Design the housing of a zoom camera that tilts ±90° on a robot's mast. Datum: the tilt axis, where it meets the drive flange's face; x forward.

- Flange: 56 mm across, four M5 threads on a 42 mm circle. The drive's body stands 38 mm behind its face and covers 42 mm to either side of the axis, from 44 mm above it down to the mast's foot; a 5 mm lead comes round it.
- Camera: 90 x 52 x 60 mm, from x = -25 to 65, its lens reaching 77. It hangs on a flat lid opposite the flange, with its optical axis 34 mm from the lid.
- Glass: 53.8 mm across, 3 thick.
- Lamp on top: two M4 screws 62 mm apart, one lead.
- The mast's foot allows a swing of 110 mm radius.

The tilt motor gives 3.5 N m. Rain, dust, -20 to +45 °C. 25 a year.

It must be tight, stiff and light enough for a 3.5 N m motor, and at 25 a year I mill it from one block of 6061. That leaves the lid's as the only long joint to seal.

The box is 193 mm long, 110 high and 92 deep, with 8 mm walls and a 6 mm floor on the flange. The walls are thick enough for M3 threads in the rim, seven for the lid, and for the lamp's M4. In front, a recess 54 mm across and 4 deep takes the glass, on a ledge round a 46 mm opening.

At the rear, square corners would swing at 118 mm and hit the mast's foot. Sloping them off brings the radius under 107. The rear room takes the camera's plugs. The lead enters by a grommet hole 62 mm behind the axis, beyond the drive's body. Only when the camera looks up by more than about 45° does the hole swing in front of that body, and the 38 mm between them leave a 5 mm lead room to bend.

Left open, both leads' holes would let rain in. The usual grommet for a 10.5 mm hole has a 7 mm bore, which leaves 1 mm open all round the 5 mm lead, and the lamp's lead passes a plain 4.5 mm hole. So both are filled round their leads with neutral silicone, from inside, before the lid goes on. It doesn't attack the aluminium, and gives a little when the camera tilts and bends its lead. To change a lead, the silicone is cut out and the hole filled anew.

The part in CadQuery (millimetres):

```python
"""Camera case. From the tilt axis x is forward and y up; the drive's flange lies on z = 0, and the case reaches to z = -92.
So RIGHT points forward here, AHEAD up, and UP to the drive."""

import cadquery as cq

PITCH = {3: 0.5}
CLEAR = {5: 5.5}
GROMMET_D = 10.5

UNITS = {"Head lamp": (50, 44, 26)}
CAMERA_DEPTH = 92
CAMERA_SHAPE = [(88, -55), (88, 55), (-68, 55), (-105, 18), (-105, -18), (-68, -55)]
CAMERA_LID_SCREWS = [(70, -51), (70, 51), (0, -51), (0, 51), (-60, -51), (-60, 51), (-101, 0)]
WINDOW_D = 54
WINDOW_Z = -58
LAMP_AT = (-20, 55, -56)
CAMERA_WAY = (-62, 0)

piece = (
    cq.Workplane("XY")
    .polyline(CAMERA_SHAPE).close()
    .extrude(-CAMERA_DEPTH)
    .edges("|Z and (not >X)").fillet(12)
    .edges("|Z and >X").fillet(8)
)
cavity = (
    cq.Workplane("XY", origin=(0, 0, -6))
    .polyline([(80, -47), (80, 47), (-64.7, 47), (-97, 14.7), (-97, -14.7), (-64.7, -47)]).close()
    .extrude(-CAMERA_DEPTH)
    .edges("|Z").fillet(12)
)
piece = piece.cut(cavity)

top = cq.Workplane("XY")
piece = piece.cut(top.polarArray(21, 45, 360, 4).circle(CLEAR[5] / 2).extrude(-6))
piece = piece.cut(top.pushPoints([CAMERA_WAY]).circle(GROMMET_D / 2).extrude(-6))  # neutral silicone fills the grommet round the lead

window = cq.Workplane("YZ", origin=(CAMERA_SHAPE[0][0], 0, WINDOW_Z))
piece = piece.cut(window.circle(WINDOW_D / 2).extrude(-4))
piece = piece.cut(window.circle((WINDOW_D - 8) / 2).extrude(-8))

# Blind tapped holes, drilled two pitches deeper.
lid_screws = cq.Workplane("XY", origin=(0, 0, -CAMERA_DEPTH)).pushPoints(CAMERA_LID_SCREWS)
piece = piece.cut(lid_screws.circle(3 / 2).extrude(7))
piece = piece.cut(lid_screws.circle((3 - PITCH[3]) / 2).extrude(7 + 2 * PITCH[3]))

lamp = cq.Workplane("XZ", origin=LAMP_AT)
ear = UNITS["Head lamp"][0] / 2 + 6
piece = piece.cut(lamp.pushPoints([(-ear, 0), (ear, 0)]).circle(4 / 2).extrude(8))
piece = piece.cut(lamp.circle(4.5 / 2).extrude(8))  # the lamp's lead, sealed in with neutral silicone

result = piece
```
